- Outer half of a toy robot's left boot; houses a wheel drive. 200,000 a year.
- Datum: floor under the knee, at the seam; x outward, places as (y, z), mm.
- Thigh: tongue x ±7.3, bore 6.5 at the seam, (0, 92), swings ±20°. Leg link: 3 mm steel pin (10, 92), 230 N.
- Gearbox: x ±9, pegs 3.0 to x 12 at (0, 65) and (-5, 26). Wheels 24 x 5 to x 14.3, axle to x 15, (14.5, 12).
- Idlers 14 across, x 6 to 11, on a loose 2 mm axle to x 15, (-32, 7).
- Inner half: screw tubes meet this half at x 6, (-41, 16) and (21, 66.5). A third screw enters at the knee from x -7.6.
- Toe cap: tab x ±1, hole 2.75, (-33, 20.2).
- Sole: screw upward at x 14, y -13, seat z 5.7.
- Bonded trim: knee, ankle (0, 29), shin (-9, 72), (8.5, 72.5).
- Load: 25 N at the sole.

Everything in the boot is laid into this half before the other one closes it, so it carries the locating features. It is an ABS moulding with 2 mm walls, drawn sideways from the seam.

The knee post is moulded on, 6.4 mm across at the seam. It reaches right through to x -7.6, where the third screw ties it to the inner ear. Held at both ends, it resists a sideways pull of 25 x 92 = 2,300 N mm better than a stub would. The link's steel pin is pressed into a 2.97 mm hole in the ear, only 2.4 mm deep, so the inner half must carry its other end.

Two bosses with 3.2 mm holes take the gearbox pegs and stop 0.15 mm short of its face, so the closed shells don't squeeze the gears. The idler axle turns in a 2.2 mm hole. A 2.4 mm moulded pin carries the toe cap. Holes for the trim's plugs and pegs also lie along the draw. The sole's upright screw hole doesn't, and needs a side core.

The part in CadQuery (millimetres):

```python
"""Left boot outer."""

import math
import cadquery as cq

KNEE_Z = 92
DRAFT = 1
PLAY = 0.15
PILOT, BOSS_D, SEAT, POST_DRAFT = 1.65, 4.2, 1.5, 0.8
PLUG_D, PLUG_L, DOWEL_D = 3.6, 5, 2.2  # holes for the plugs of solvent-bonded trim, and for locating dowels
SHUT_OFF = 3
SIDE = cq.Plane(origin=(0, 0, 0), xDir=(0, 0, 1), normal=(1, 0, 0))  # rows: z, back, front, outer
LINK_Y = 10
KNEE_POST = 6.4
LINK_PIN_L = 20
LINK_SEAT = 2.97
SHIN = [(3, 32, 24.5, 21), (18, 31.5, 24.5, 20.6), (35, 30.5, 24, 19.8), (64, 28.5, 22.3, 18.6), (79, 24, 20.8, 17.8), (86, 20.5, 19.8, 17), (89, 17.5, 18, 15.4)]
TOE = [(-47, 11.5, 12), (-41.5, 19.3, 17), (-34, 24.3, 20.4), (-24, 27.2, 21.9), (-12, 27, 22.3), (3, 19, 18.5)]  # y, height over the welt, half width
BOOT_WALL = 2
WELT_Z = 8
SOLE_Z = 3
KNEE_EAR_R = 13
KNEE_EAR_X = (7.6, 13.5)
KNEE_GAP = [(-11.4, 86.1, 0), (14.3, 86.1, 0), (15.9, 89.5, 0), (15.9, 110, 0), (-14.9, 110, 0), (-14.9, 91, 0)]  # at the ears
ANKLE_Z = 29
ANKLE_R = (14.5, 10)
ANKLE_X = (21, 25.5)
BAND = [(-30, 80, 0), (-10, 78.8, 8), (0.5, 71.5, 4), (12, 82, 6), (35, 83.5, 0), (35, 77, 0), (15.5, 76, 6), (2, 59, 5), (-11, 64.8, 10), (-30, 65.6, 0)]
BAND_DEPTH = 0.8
BAND_PEGS = [(-9, 72), (8.5, 72.5)]
TOE_SEAM = [(-8.2, 2), (-9, 11), (-12, 17.5), (-16.5, 22.5)]
TOE_CAP, TOE_PIN = [(0, -24.6, 0), (13.6, -25.2, 1), (11.5, -39.5, 7), (0, -43.5, 12)], (-33, 20.2)
SKID, SKID_W = [(29.9, 4, 0), (29.9, 1, 0.4), (31.3, 1, 0.4), (31.3, 4, 0)], 5.5  # under the heel: it catches the robot when it rocks back
BOOT_SCREWS, SOLE_SCREW, SOLE_SEAT = [(-41, 16), (21, 66.5)], (14, -13), 4.2
WHEEL_W = 5
AXLE_D = 2
AXLE_L = 30
IDLER_D, IDLER_Y, IDLER_X = 14, -32, 6
CASE_W = 9
CASE_PEGS = [(0, 65), (-5, 26)]


def section(x, y0, y1, z1, n, mid, slope, shear):
    """Half an outline across X: y0 to y1 wide at height mid, up to z1. n: 2 an ellipse, 6 nearly square. Slope and shear are its draft."""
    y, half, high = (y0 + y1) / 2, (y1 - y0) / 2, z1 - mid
    lean = min(slope * abs(high), 0.6 * half)
    turns = [k * math.pi / 200 for k in range(201)]
    rise = [abs(math.sin(t)) ** (2 / n) if 0 < k < 200 else 0 for k, t in enumerate(turns)]
    fine = [(y + (half - lean * r) * math.copysign(abs(math.cos(t)) ** (2 / n), math.cos(t)), high * r) for t, r in zip(turns, rise)]
    run = [0]
    for a, b in zip(fine, fine[1:]):
        run.append(run[-1] + math.dist(a, b))
    spots = [(max(i for i, r in enumerate(run) if r <= s), s) for s in [run[-1] * k / 12 for k in range(1, 12)]]
    points = [fine[0], *([u + (v - u) * (s - run[i]) / (run[i + 1] - run[i]) for u, v in zip(fine[i], fine[i + 1])] for i, s in spots), fine[-1]]
    ways = [cq.Vector(way * shear * abs(high), -lean, way * high).normalized() * (run[-1] / 12) for way in (1, -1)]
    arch = cq.Edge.makeSpline([cq.Vector(x + shear * abs(v), u, mid + v) for u, v in points], tangents=ways, parameters=list(range(13)), scale=False)
    return cq.Wire.assembleEdges([arch, cq.Edge.makeLine(cq.Vector(x, y0, mid), cq.Vector(x, y1, mid))])


def even(rows, count):
    """Rows at even steps, on curves that pass through the given ones and never overshoot them."""
    steps = [math.hypot(b[0] - a[0], max(abs(v - u) for u, v in zip(a[1:4], b[1:4]))) for a, b in zip(rows, rows[1:])]
    rates = [[(v - u) / h for u, v in zip(a, b)] for a, b, h in zip(rows, rows[1:], steps)]
    slopes = [rates[0], *([2 * p * q / (p + q) if p * q > 0 else 0 for p, q in zip(a, b)] for a, b in zip(rates, rates[1:])), rates[-1]]
    out = []
    for i in range(count):
        s, k = i * sum(steps) / (count - 1), 0
        while k < len(steps) - 1 and s > steps[k]:
            s, k = s - steps[k], k + 1
        t, h = s / steps[k], steps[k]
        out.append([(1 + 2 * t) * (1 - t) ** 2 * a + t * (1 - t) ** 2 * h * p + t * t * (3 - 2 * t) * b + t * t * (t - 1) * h * q
                    for a, b, p, q in zip(rows[k], rows[k + 1], slopes[k], slopes[k + 1])])
    return out


def inset(rows, wall, ends):
    """The rows of the room that a wall leaves. It runs past the seam, and past an end that is open."""
    fine, out = even(rows, 240), []
    for r in fine:
        near = [(q, math.sqrt(wall ** 2 - (q[0] - r[0]) ** 2)) for q in fine if abs(q[0] - r[0]) < wall]
        y0, y1, z1 = (way * max(way * q[i] + step for q, step in near) for i, way in ((1, 1), (2, -1), (3, -1)))
        inside = fine[0][0] + wall * ends[0] <= r[0] <= fine[-1][0] - wall * ends[1]
        if inside and y1 - y0 > 3 and z1 - r[5] > 0.5:
            out.append([r[0], y0, y1, z1, r[4], r[5] - 1])
    out = out[:-4:8] + out[-1:]
    out[0][0] -= not ends[0]
    out[-1][0] += not ends[1]
    return out


def body(rows, at, wall=0, ends=(True, True), count=13):
    """Half a smooth solid through rows (x, y0, y1, z1, n, mid), on one side of its seam; with wall, the room inside it."""
    rows, slope = even(inset(rows, wall, ends) if wall else rows, count), math.tan(math.radians(1.5 * DRAFT))
    near = [(rows[max(k - 1, 0)], rows[min(k + 1, count - 1)]) for k in range(count)]
    steep = [min(math.hypot(1, max(abs(b[1] - a[1]), abs(b[2] - a[2])) / (b[0] - a[0])), 4) for a, b in near]
    shears = [slope * (ends[0] * (1 - k / (count - 1)) - ends[1] * k / (count - 1)) for k in range(count)]
    return cq.Solid.makeLoft([section(*r, slope * s, shear).moved(cq.Location(at)) for r, s, shear in zip(rows, steep, shears)])


def facing(axis, at=0):
    """The sketch plane that looks along an axis: y and z are drawn on X, x and y on Z."""
    return cq.Plane.named("YZ", (at, 0, 0)) if axis == "x" else cq.Plane.named("XY", (0, 0, at))


def spot(axis, at, along):
    return facing(axis, along).toWorldCoords(tuple(at))


def outline(points):
    """A polygon whose corners are rounded by the third number of a point."""
    edges, ends = [], []
    for a, b, c in zip(points[-1:] + points[:-1], points, points[1:] + points[:1]):
        corner, r = cq.Vector(b[0], b[1]), b[2] if len(b) > 2 else 0
        u, v = (cq.Vector(a[0], a[1]) - corner).normalized(), (cq.Vector(c[0], c[1]) - corner).normalized()
        half = math.acos(u.dot(v)) / 2
        ends.append((corner + u * (r / math.tan(half)), corner + (u + v).normalized() * (r * (1 / math.sin(half) - 1)), corner + v * (r / math.tan(half))))
    for this, after in zip(ends, ends[1:] + ends[:1]):
        if (this[0] - this[2]).Length > 1e-6:
            edges.append(cq.Edge.makeThreePointArc(*this))
        edges.append(cq.Edge.makeLine(this[2], after[0]))
    return cq.Wire.assembleEdges(edges)


def grown(points, by):
    """The corners of a polygon whose sides move outward."""
    turn = math.copysign(1, sum(a[0] * b[1] - a[1] * b[0] for a, b in zip(points, points[1:] + points[:1])))
    out = []
    for a, b, c in zip(points[-1:] + points[:-1], points, points[1:] + points[:1]):
        u, v = cq.Vector(b[0] - a[0], b[1] - a[1]).normalized(), cq.Vector(c[0] - b[0], c[1] - b[1]).normalized()
        move = cq.Vector(u.y + v.y, -u.x - v.x) * (turn * by / (1 + u.dot(v)))
        out.append((b[0] + move.x, b[1] + move.y, *(max(r + by * turn * math.copysign(1, u.cross(v).z), 0.1) if r else 0 for r in b[2:])))
    return out


def prism(axis, points, start, end, draft=DRAFT):
    """A polygon, true to size at start, drawn to end; it narrows by the draft on its way."""
    first = outline(points).moved(cq.Location(facing(axis, start)))
    if not draft:
        return cq.Solid.extrudeLinear(cq.Face.makeFromWires(first), spot(axis, (0, 0), end - start))
    last = outline(grown(points, -abs(end - start) * math.tan(math.radians(draft))))
    return cq.Solid.makeLoft([first, last.moved(cq.Location(facing(axis, end)))], True)


def box(u0, u1, v0, v1):
    return [(u0, v0), (u1, v0), (u1, v1), (u0, v1)]


def both(points):
    """An outline from its right half."""
    return points + [(-p[0], *p[1:]) for p in reversed(points) if p[0]]


def stroke(points, width):
    """The outline of a groove that runs up or down through points."""
    return [(u - width / 2, v) for u, v in points] + [(u + width / 2, v) for u, v in reversed(points)]


def rod(axis, at, d, start, end, draft=0):
    """A post or pin, d across at start; it narrows by the draft on its way to end."""
    base, way, length = spot(axis, at, start), spot(axis, (0, 0), end - start), abs(end - start)
    if not draft:
        return cq.Solid.makeCylinder(d / 2, length, base, way)
    return cq.Solid.makeCone(d / 2, d / 2 - length * math.tan(math.radians(draft)), length, base, way)


def turned(at, profile):
    """A profile of (radius, place along X), revolved."""
    across = cq.Plane(origin=(0, *at), xDir=(0, 1, 0), normal=(0, 0, -1))
    face = cq.Face.makeFromWires(outline(profile).moved(cq.Location(across)))
    return cq.Solid.revolve(face, 360.0, cq.Vector(0, *at), cq.Vector(1, *at))


def reach(solid, at):
    """How far a solid goes along X at that place."""
    line = cq.Edge.makeLine(cq.Vector(-100, *at), cq.Vector(100, *at))
    return max(v.X for v in line.intersect(solid).Vertices())


def boss(at, face, d=BOSS_D):
    """A screw boss from its face to the wall."""
    return rod("x", at, d, face, face + 30, -POST_DRAFT)


def hole(axis, at, face, floor):
    return rod(axis, at, PILOT, face, floor, 0.7)


def pilot(at, face, room):
    """A pilot hole, cored down to the wall."""
    return hole("x", at, face, reach(room, at) - 0.3)


def socket_hole(at, floor):
    """The hole that takes a trim piece's plug."""
    return rod("x", at, PLUG_D, floor, floor + 14, -POST_DRAFT)


def pin(at, d, tip, root):
    """A moulded pin with a lead-in, d across at its tip."""
    return turned(at, [(0, tip), (d / 2 - 0.3, tip), (d / 2, tip + 0.3), (tapered(d, root - tip) / 2, root), (0, root)])


def tapered(d, towards_root):
    """The diameter of a drafted post or bore, so far from where it is d across."""
    return d + 2 * towards_root * math.tan(math.radians(POST_DRAFT))


BOOT_FACE = 6  # where the bosses of the outer half meet the wells of the inner one
KNEE = (0, KNEE_Z)


def shin_skin(wall=0):
    rows = [(z, -back, front, w, 4.2, 0) for z, back, front, w in [(-2, *SHIN[0][1:])] + SHIN[1:]]
    return body(rows, SIDE, wall, ends=(False, True), count=19)


def toe_skin(wall=0):
    nose = [(TOE[0][0] - 2.4 * math.sqrt(1 - f * f), TOE[0][1] * f, TOE[0][2] * f) for f in (0.25, 0.6)]
    rows = [(y, WELT_Z - high, WELT_Z + high, w, 2.4, 0) for y, high, w in nose + TOE]
    return body(rows, facing("x"), wall)


def boot_skin(wall=0):
    skin = (
        cq.Workplane(obj=shin_skin(wall))
        .union(toe_skin(wall))
        .cut(prism("x", box(-70, 60, -40, SOLE_Z - bool(wall)), -2, 40, -0.8 * (not wall)))
        .cut(prism("x", grown([(-16.5, 93), (0, 73.5, 9), (16.5, 93)], wall), 11.5 - wall, 30, -DRAFT))
    )
    root, face, r = KNEE_EAR_X[0] - bool(wall), KNEE_EAR_X[1] - wall, KNEE_EAR_R - wall
    skin = skin.union(turned(KNEE, [(0, root), (r, root), (r - 0.2, face - 0.7, 2.5 - wall), (r - 3.2, face), (0, face)]))
    rim, face, r = ANKLE_X[0] - wall / 2, ANKLE_X[1] - wall, ANKLE_R[0] - wall
    return skin.union(turned((0, ANKLE_Z), [(0, 12), (r + 0.3, 12), (r, rim, 2), (ANKLE_R[1] - wall / 2, face, 1), (0, face)]))


def toe_window():
    return prism("z", both(TOE_CAP), 23, 42, 0)


def knee_gap():
    """The opening in the cuff for the thigh's tongue."""
    return prism("x", KNEE_GAP, KNEE_EAR_X[0], -1, -SHUT_OFF)


def make_left_boot_outer():
    room = boot_skin(BOOT_WALL).val()
    x, y = SOLE_SCREW
    fittings = [boss(at, BOOT_FACE) for at in BOOT_SCREWS]
    fittings += [boss(at, CASE_W + PLAY, 5.6) for at in CASE_PEGS]
    fittings += [boss((IDLER_Y, IDLER_D / 2), IDLER_X + WHEEL_W + 0.3, 4.8)]
    fittings += [boss(at, 12.5, 4.6) for at in BAND_PEGS]
    fittings += [boss((LINK_Y, KNEE_Z), KNEE_EAR_X[0], 6.4), boss(TOE_PIN, 1.35, 4.8)]
    fittings += [prism("x", box(y - 2, y + 2, SOLE_SEAT + SEAT + 0.06, SOLE_SEAT + 8), x - 2.2, 25, -POST_DRAFT)]
    fittings += [boss((0, ANKLE_Z), ANKLE_X[1] - PLUG_L, 6.2)]
    part = (
        boot_skin()
        .cut(room.cut(*fittings))
        .union(prism("x", SKID, 0, SKID_W))
        .cut(knee_gap())
        .cut(toe_window())
    )

    groove = prism("x", box(-60, -4, WELT_Z - 0.3, WELT_Z + 0.3), -1, 30, -0.8).intersect(prism("z", box(-30, 30, -60, -8), 0, 12, 0))
    inward = cq.Location(cq.Vector(-0.4, 0, 0))
    seam = prism("x", stroke(TOE_SEAM, 0.8), 15, 25, -0.8)
    part = (
        part.cut(groove.cut(toe_skin().moved(cq.Location(cq.Vector(-0.35, 0.35, 0)))))
        .cut(seam.cut(toe_skin().moved(inward)).cut(shin_skin().moved(inward)))
        .cut(prism("x", BAND, -0.5, 25, -0.8).cut(shin_skin(BAND_DEPTH + 0.1)))
    )

    face = KNEE_EAR_X[1]
    part = (
        part.union(pin(KNEE, tapered(KNEE_POST, -KNEE_EAR_X[0]), -KNEE_EAR_X[0], face - 1))
        .union(pin(TOE_PIN, 2.4, -3.6, 1.5))
        .cut(rod("x", KNEE, PLUG_D + 0.16, face + 0.7, 0.3, POST_DRAFT))
        .cut(hole("x", KNEE, -KNEE_EAR_X[0], -1))
        .cut(socket_hole((0, ANKLE_Z), ANKLE_X[1] - PLUG_L - 0.1))
        .cut(rod("x", (LINK_Y, KNEE_Z), LINK_SEAT, 0, LINK_PIN_L / 2))
        .cut(rod("x", (IDLER_Y, IDLER_D / 2), AXLE_D + 0.2, 0, AXLE_L / 2 + 0.5))
        .cut(hole("z", (x, y), SOLE_SEAT + SEAT, SOLE_SEAT + 6.9))
    )
    for at in BOOT_SCREWS:
        part = part.cut(pilot(at, BOOT_FACE, room))
    for at in CASE_PEGS:
        part = part.cut(rod("x", at, 3.2, CASE_W, reach(room, at) - 1, 0.8))
    for at in BAND_PEGS:
        part = part.cut(rod("x", at, DOWEL_D, 12, 25))
    return part


result = make_left_boot_outer()
```
